- Right wall of a humanoid's torso; it carries the shoulder. Datum: waist axis at floor level.
- Floor rim: outer face 70.5 mm right; M3 nuts 14 mm ahead and 24 mm behind, 11 mm up.
- Shoulder servo, inside: axis 91 mm up; tab holes M2.5, 11 and 31 mm behind, 12.5 mm above and below the axis. Its 22 mm horn must pass outward. Stall 2.83 N m.
- Top deck: underside 126 mm up, M3 screws 44 and 64 mm right, 28 mm behind.
- Circuit board across the front: M3 standoffs 49 mm right, 25 and 81 mm up; board's back 32 mm ahead.
- Cross bar: M3 nuts 30.9 mm ahead and 106.4 up, 28.8 ahead and 98.6 up.
- Back plate: front face 37 mm behind; from 24 to 91 mm up it reaches 72.5 mm right, across this wall's rear edge.
- Two rubber bumpers, 28 mm long, seat 60 mm behind, centred 8.5 and 106.5 mm up. A fall puts a peak of about 840 N on each.
- 12 a year.

Most of these neighbours meet a single upright plane, so the part is a flat wall with small folds where deck and board need a face. It is laser cut from 2 mm aluminium 5052-H32.

The top folds inward as a 31 mm long flange with clinch nuts for the deck. Two 12 mm tabs fold in at the front and carry the board's standoffs.

A 23 mm hole lets the servo go in from inside with its horn already on. Its four screws share the stalled torque at 2830 / (4 × 16) = 44 N each.

At the rear, two ears 29 mm high reach back to 60 mm and carry the bumpers. A fall presses them edge-on, which suits sheet: 840 / (29 × 2) = 14 MPa. Between the ears the rear edge stops at 37 mm for the back plate, with 1 mm to spare above and below it. As drawn, the plate doesn't seat: the 3 mm radii in the two inner corners reach 2 mm past its upper and lower edges and hold it off by more than half a millimetre. Both radii must come down to 0.5 mm, which a laser cuts and which clears the plate by 0.5 mm. At the top front the wall runs forward to 42 mm to reach the cross bar. A 46 × 46 mm window takes out metal that no neighbour uses.

The model, in build123d:

```python
"""Right side."""

from math import cos, radians, sin
from build123d import *

thin = 1.5
thick = 2
corner_r = 2
through = 150
m25_hole = 2.7
m3_hole = 3.2
clinch_hole = 4.2  # self-clinching nuts and standoffs M3
lug_rows = (11, 31)
lug_half = 12.5
horn_pass_d = 23
torso_half, torso_h = 70.5, 126
torso_front, torso_back = 26, 37
floor_screw_z = 11
floor_screws_y = (-14, 24)
shoulder_z = 91
deck_screws_x, deck_screw_y, deck_back = (44, 64), 28, 60
ear_levels, ear_h = (-6, 92), 29  # lower edges of the two ears, and their height
cage_front = 58
cage_top = 111
cage_slope = 15
cage_screw_s = 25
collar_screws = (10, 18)
side_window = (-14, 32, 24, 70, 6)
board_z = 53
board_holes = (98, 56)


def rounded(points):
    """A polygon whose corners (x, y, radius) are rounded."""
    with BuildSketch() as sketch:
        Polygon(*[p[:2] for p in points], align=None)
        for x, y, radius in (p for p in points if len(p) > 2):
            fillet(sketch.vertices().sort_by_distance((x, y, 0))[0], radius)
    return sketch.sketch


def box(x0, x1, y0, y1, radius=0):
    return rounded([(x, y, radius) if radius else (x, y) for x, y in ((x0, y0), (x1, y0), (x1, y1), (x0, y1))])


def strip(corners, t):
    """The section of a folded sheet: the corners of one face, with the metal on their left."""
    points = [Vector(c) for c in corners]
    ways = [(b - a).normalized() for a, b in zip(points, points[1:])]
    lefts = [Vector(-w.Y, w.X) for w in ways]
    mitres = [lefts[0], *[(a + b) / (1 + a.dot(b)) for a, b in zip(lefts, lefts[1:])], lefts[-1]]
    radii = [(), *[(2 * t, t) if a.cross(b).Z > 0 else (t, 2 * t) for a, b in zip(ways, ways[1:])], ()]
    near = [(p.X, p.Y, *r[:1]) for p, r in zip(points, radii)]
    far = [(p.X + t * m.X, p.Y + t * m.Y, *r[1:]) for p, m, r in zip(points, mitres, radii)]
    return rounded(near + far[::-1])


def holes(d, spots):
    with BuildSketch() as sketch:
        with Locations(*spots):
            Circle(d / 2)
    return sketch.sketch


def grid(width, height, at=(0, 0)):
    return [(at[0] + i * width / 2, at[1] + j * height / 2) for i in (-1, 1) for j in (-1, 1)]


def free_corners(part, t):
    """The sharp outer corners of a sheet's outline."""
    found = []
    for edge in part.edges().filter_by(GeomType.LINE).filter_by(lambda e: abs(e.length - t) < 1e-4):
        faces = [f for f in part.faces() if any(edge.is_same(e) for e in f.edges())]
        if all(f.geom_type == GeomType.PLANE for f in faces):
            a, b = (f.normal_at() for f in faces)
            if a.dot(b) < 0.8 and part.is_inside(edge.center() + (a - b) * 0.05) + part.is_inside(edge.center() + (b - a) * 0.05) == 0:
                found.append(edge)
    return found


def at_x(x):
    """For sketches in y and z that grow toward +x."""
    return Plane.YZ.offset(x)


def at_y(y):
    """For sketches in x and z that grow toward -y."""
    return Plane.XZ.offset(-y)


def at_z(z):
    return Plane.XY.offset(z)


CUT = dict(amount=through, both=True, mode=Mode.SUBTRACT)
lug_spots = [(across, row) for row in lug_rows for across in (-lug_half, lug_half)]
cage_top_face = Plane((0, -cage_front, cage_top), x_dir=(1, 0, 0), z_dir=(0, -sin(radians(cage_slope)), cos(radians(cage_slope))))
collar_plane = cage_top_face.offset(-thin).shift_origin(cage_top_face.from_local_coords((0, cage_screw_s, -thin)))


def collar_screw_spots():
    return [tuple(collar_plane.from_local_coords((0, 0, -down)))[1:] for down in collar_screws]


def make_left_side():
    outer, edge = torso_half + thick, 2 * thick + 1
    tab_half, tab_end, flange_end = 6, board_holes[0] / 2 - 6, deck_screws_x[0] - 6
    with BuildPart() as side:
        extrude(at_y(torso_back - 2) * strip([(outer, 60), (outer, torso_h), (flange_end, torso_h)], thick), amount=torso_back - 6)
        for level in (-1, 1):  # tabs for the motor board
            extrude(at_z(board_z + level * board_holes[1] / 2) * strip([(tab_end, -torso_front), (outer, -torso_front), (outer, 0)], thick), amount=tab_half, both=True)
        fillet([e for e in free_corners(side.part, thick) if e.center().X < torso_half], corner_r)
        front, (low, high) = edge - torso_front, ear_levels
        ears = [(torso_back, 0, 3), (torso_back - low, low, 3), (deck_back, low, 1), (deck_back, low + ear_h, 1), (torso_back, low + ear_h, 3), (torso_back, high, 3), (deck_back, high, 1), (deck_back, high + ear_h, 1)]
        extrude(at_x(torso_half) * rounded([(front, 0, 2), *ears, (0, high + ear_h), (-4, torso_h - 1, 2), (-42, 116, 3), (-35, 91, 3), (front, 91, 3)]), amount=thick)
        extrude(at_x(0) * holes(horn_pass_d, [(0, shoulder_z)]), **CUT)
        extrude(at_x(torso_half) * holes(m25_hole, [(row, shoulder_z + across) for across, row in lug_spots]), amount=thick, mode=Mode.SUBTRACT)
        extrude(at_x(torso_half) * holes(m3_hole, [(y, floor_screw_z) for y in floor_screws_y] + collar_screw_spots()), amount=thick, mode=Mode.SUBTRACT)
        extrude(at_x(0) * box(*side_window), **CUT)
        extrude(at_z(torso_h) * holes(clinch_hole, [(x, deck_screw_y) for x in deck_screws_x]), amount=-thick, mode=Mode.SUBTRACT)
        extrude(at_y(0) * holes(clinch_hole, grid(*board_holes, (0, board_z))), **CUT)
    return side.part


with BuildPart() as side:
    add(mirror(make_left_side(), Plane.YZ, mode=Mode.PRIVATE))

result = side.part
```
